In a slurry pump, a bent tube swings from one cylinder to the other. This part joins the tube's inlet collar to the hub on the swing shaft.

Datum is the shaft's axis.
- Hub: steel, 135 mm in diameter.
- Inlet collar: steel, 220 mm in diameter, its axis parallel to the shaft and 280 mm below it. Only 28 mm of the collar's length is free for this joint.
- Swing torque: 8.1 kN m at most, from a 63 mm ram at 20 MPa on a 130 mm lever, reversing about 23 times a minute.
- Slurry pressure also puts 70 kN between hub and collar, along the line that joins them.
- Bending out of the part's plane is carried by a separate upright rib behind it.
- The part works inside the hopper, in abrasive coal slurry. 30 a year.

Both loads lie in one plane, and the collar leaves 28 mm of length, so this is a flat plate: 25 mm S355, laser cut and welded at both ends.

At the top it surrounds the hub with a ring 19.5 mm wide, in a hole of 136 mm. In 25 mm plate a laser holds such a hole only to about ±0.5 mm, so one of 135.2 mm might not slip on. At the bottom it does not go round the collar. A saddle of 110.1 mm radius lies on about 128° of it, which gives some 245 mm of weld on each face and keeps the lower half of the collar free. But the plate leaves only 3 mm of collar for a fillet, which is all that a saddle with square edges could have. On its throat of 2.1 mm the 70 kN would be 136 MPa, stroke after stroke, and the weld would crack. So the saddle's edge has a bevel of 12 mm x 45°, milled on both faces after the laser, and is welded through its full 25 mm. Toward the saddle's two tips the plate is narrower than the bevel; on the 204 mm between them alone, the 70 kN is 14 MPa. The rib stands across the middle of the rear bevel, so that side is welded and ground flush before the rib goes on.

Between them the plate is at least 175 mm wide. The swing torque puts 29 kN sideways on the collar; under the hub that bends the plate at 45 MPa, and the 70 kN adds 16. If the whole 70 kN had to pass the ring's two sides, each 19.5 mm wide, they would see 72 MPa.

CAD program (FreeCAD, mm):

```python
"""S-tube arm."""

import math
import FreeCAD as App
import Part
from FreeCAD import Vector

valve_r = 280
inlet_d = 220
hub_d = 135
valve_arm_t = 25
saddle_r, saddle_bevel = inlet_d / 2 + 0.1, 12  # bevelled on both faces, so that it is welded through


def polar(r, angle):
    return Vector(r * math.cos(math.radians(angle)), r * math.sin(math.radians(angle)), 0)


def lobes(*circles):
    """The outline drawn tight round circles (u, v, r), counter-clockwise; without r, a corner."""
    circles = [(Vector(c[0], c[1], 0), c[2] if len(c) == 3 else 0) for c in circles]
    pairs = list(zip(circles, circles[1:] + circles[:1]))
    normals = [math.degrees(math.atan2((b - a).y, (b - a).x) - math.acos((ra - rb) / (b - a).Length)) for (a, ra), (b, rb) in pairs]
    edges = []
    for k, ((a, ra), (b, rb)) in enumerate(pairs):
        if ra:
            turn = (normals[k] - normals[k - 1]) % 360
            edges.append(Part.Arc(*[a + polar(ra, normals[k - 1] + turn * t) for t in (0, 0.5, 1)]).toShape())
        edges.append(Part.LineSegment(a + polar(ra, normals[k]), b + polar(rb, normals[k])).toShape())
    return Part.Face(Part.Wire(edges))


def make_s_tube_arm():
    face = lobes((0, 0, hub_d / 2 + 20), (-100, -valve_r + 25), (100, -valve_r + 25))
    arm = face.extrude(Vector(0, 0, valve_arm_t))
    arm = arm.cut(Part.makeCylinder(saddle_r, valve_arm_t + 2, Vector(0, -valve_r, -1)))
    arm = arm.cut(Part.makeCylinder((hub_d + 1) / 2, valve_arm_t + 2, Vector(0, 0, -1)))  # a laser holds it to 0.5
    wide, narrow = saddle_r + saddle_bevel + 1, saddle_r - 1  # each cone runs on by 1 at both ends
    for start, radii in ((-1, (wide, narrow)), (valve_arm_t - saddle_bevel - 1, (narrow, wide))):
        arm = arm.cut(Part.makeCone(*radii, saddle_bevel + 2, Vector(0, -valve_r, start)))
    return arm


result = make_s_tube_arm()
Part.show(result)
```
